- Job: a robot vacuum measures the headroom under furniture with an infrared range sensor that looks straight up. This part closes the hole in the top panel above it.
- Panel: 2 mm thick, with an opening of 14.7 x 8.5 mm, corner radius 3.3. The outside should be flush.
- Under the panel there is room for 18.9 x 12.7 mm, 1.1 mm deep, above a floor with a hole of 12.5 x 6.3 mm for the sensor. At the front, from 6 mm off the middle of the opening, the top of the camera's wall leaves a depth of only 1 mm.
- Sensor: 11 x 5.2 mm. It is glued to the part and hangs from it, its soft gasket against the part 0.6 mm above the panel's underside.
- Load: a finger pressing from above, and wiping with a damp cloth.
- The sensor's inside shouldn't show.
- 200,000 a year.

The part has to pass infrared, hide the sensor and not fall in when pressed. Polycarbonate tinted with a dark dye that passes infrared does the first two and is tough (carbon black would blind the sensor); moulding gives it clear faces without polishing each piece.

The plug is 14.5 x 8.3 mm, which leaves 0.1 mm all round in the opening, and 2 mm high, so it ends flush. A flange 1 mm thick and 2 mm wide at its ends lies under the panel. It gives the adhesive a land and sets the height. If the adhesive yields under a finger, the floor 0.1 mm below catches the flange.

With 2 mm all round, the flange would reach 6.15 mm forward, 0.15 mm over the camera's wall, and touch its top: a wall that comes out slightly tall would push window and panel up. So the flange is only 1.5 mm wide along both long sides, which leaves 0.35 mm to the wall and lets the window go in either way round.

From below, a recess of 12.1 x 5.9 mm takes the head of the sensor. It stops 0.6 mm above the panel's underside, where the gasket meets it, and leaves a pane of 1.4 mm. A thinner pane also means less stray light from emitter to receiver. The sides are only 2 mm high, so they have no draft. The gate sits on the flange, out of sight.

The model, in CadQuery:

```python
"""Top window."""

import cadquery as cq

WALL = 2
TOP_WINDOW = (14.5, 8.3)


def centred(size, z0, z1, r, grow=0):
    return (
        cq.Workplane("XY", origin=(0, 0, z0))
        .rect(size[0] + 2 * grow, size[1] + 2 * grow)
        .extrude(z1 - z0)
        .edges("|Z")
        .fillet(r + grow)
    )


window = centred((TOP_WINDOW[0] + 1, TOP_WINDOW[1]), -1, 0, r=3.2, grow=1.5)  # glued under the panel; its long sides are narrower, to clear the camera's wall
window = window.union(centred(TOP_WINDOW, 0, WALL, r=3.2))
window = window.cut(centred(TOP_WINDOW, -1, 0.6, r=3.2, grow=-1.2))

result = window
```
